Each rotor of a small quadcopter hangs on a vertical shaft driven by a motor lying on its side. Design the gear on that shaft. Heights are from the arm's top face.

The pinion has 11 teeth, module 0.3, 20°, profile shift 0.3, and is 3.93 mm across. Its axis is at -6.0 and points at the shaft; it occupies 4.9 to 8.5 mm from the shaft's axis. The ratio must be near 4.4.

The shaft is 1.46 mm, knurled at its lower end above a 2.4 mm head, whose top is at -10.12; the gear goes on from the upper end, down to the head. The shaft comes down through a fixed tube, about 5.1 mm across, that ends in a bush flange at -6.7. That flange is the only thrust face available. The pod leaves a radius of 8.3 mm and a ceiling at -2.1.

The rotor lifts with up to 0.4 N, has a little end float and takes 5.3 N mm at up to 8,000 rpm. Yearly need: 800,000, four per aircraft.

The end float settles the layout. If the teeth lie over the pinion, tooth force pushes the gear up, the same way as the rotor's lift, and both hold it against the bush flange. The mesh then stays put.

But the flange is lower than the pinion's axis, so the gear has to be a cup: the hub sits below the bush, and a 0.9 mm wall climbs round the tube with 0.5 mm of clearance to a toothed disc above the pinion. The teeth face down.

Forty-eight teeth give 4.36 to 1. They lie between 7.15 and 8.05 mm radius, and each flank is shaped as the rack that the pinion rolls on there. Outside diameter is 16.2 mm.

The hub grips the shaft over 3.4 mm with a 1.41 mm bore. Acetal slides well on bronze and nylon. It is injection moulded, with the gate on the cup's mouth, where its mark touches nothing.

The part in CadQuery (millimetres):

```python
"""Crown gear."""

import math
import cadquery as cq

THIN = 1.0  # the cup's floor
DRAFT = 1.0
MOTOR_Z = -6.0
MODULE, PINION_TEETH, CROWN_TEETH, PRESSURE_ANGLE, SHIFT, BACKLASH = 0.3, 11, 48, 20, 0.3, 0.1
RATIO = CROWN_TEETH / PINION_TEETH
CROWN_RING = (7.15, 8.05)
PITCH_Z = MOTOR_Z + MODULE * (PINION_TEETH / 2 + SHIFT)
CROWN_TIP, CROWN_FACE = PITCH_Z - 0.8 * MODULE, PITCH_Z + 1.25 * MODULE
BUSH_FLANGE = (3.8, 0.4)
TUBE_BOTTOM = -6.3
CUP_D = 6.0
GEAR_TOP, GEAR_L, GEAR_HUB_D, GEAR_WEB = TUBE_BOTTOM - BUSH_FLANGE[1] - 0.02, 3.4, 3.6, 0.9
SHAFT_D = 1.46
GEAR_GRIP = 0.05


def tan(angle):
    return math.tan(math.radians(angle))


def turned(profile):
    """A profile (radius, z) revolved about the upright axis."""
    return cq.Workplane("XZ").polyline(profile).close().revolve(360, (0, 0, 0), (0, 1, 0))


def pilot(d, z0, z1, lead=0.3):
    """A cored hole with a lead-in at its mouth z0."""
    return turned([(0, z0), (d / 2 + lead, z0), (d / 2, z0 + math.copysign(lead, z1 - z0)), (d / 2, z1), (0, z1)])


def involute(angle):
    return math.tan(angle) - angle


def pinion_half_tooth(radius):
    """Half the angle that a pinion tooth fills at this radius, in radians."""
    alpha = math.radians(PRESSURE_ANGLE)
    base = MODULE * PINION_TEETH / 2 * math.cos(alpha)
    thick = MODULE * (math.pi / 2 + 2 * SHIFT * math.tan(alpha)) - BACKLASH / 2
    return thick / (MODULE * PINION_TEETH) + involute(alpha) - involute(math.acos(min(base / radius, 1)))


def crown_tooth_section(radius):
    """A face tooth at one radius is the rack that the pinion rolls on there."""
    rolling = radius / RATIO
    slope = math.tan(math.acos(MODULE * PINION_TEETH / 2 * math.cos(math.radians(PRESSURE_ANGLE)) / rolling))
    half = math.pi * radius / CROWN_TEETH - rolling * pinion_half_tooth(rolling) - BACKLASH / 2
    flank = [(half + (z - MOTOR_Z - rolling) * slope, z) for z in (CROWN_FACE, CROWN_TIP)]
    points = [*flank, *[(-y, z) for y, z in flank[::-1]]]
    return cq.Wire.makePolygon([cq.Vector(radius, y, z) for y, z in points], close=True)


face, (inner, outer) = CROWN_FACE, CROWN_RING
tooth = cq.Solid.makeLoft([crown_tooth_section(r) for r in (inner, (inner + outer) / 2, outer)])
teeth = cq.Workplane("XY").polarArray(0, 0, 360, CROWN_TEETH).eachpoint(lambda loc: tooth.moved(loc))

# A cup round the bushes' tube carries the toothed disc above the pinion
hub, bottom, cup, floor, top, rim = GEAR_HUB_D / 2, GEAR_TOP - GEAR_L, CUP_D / 2, GEAR_TOP - 0.3, face + GEAR_WEB, outer + 0.05
lean = (top - floor) * tan(DRAFT)
part = turned([(0, bottom), (hub, bottom), (hub, floor - THIN), (cup + GEAR_WEB, floor - THIN), (cup + GEAR_WEB + lean, face), (rim, face), (rim, top),
               (cup + lean, top), (cup, floor), (hub, floor), (hub, GEAR_TOP), (0, GEAR_TOP)])

result = part.union(teeth).cut(pilot(SHAFT_D - GEAR_GRIP, bottom, GEAR_TOP, 0.15))
```
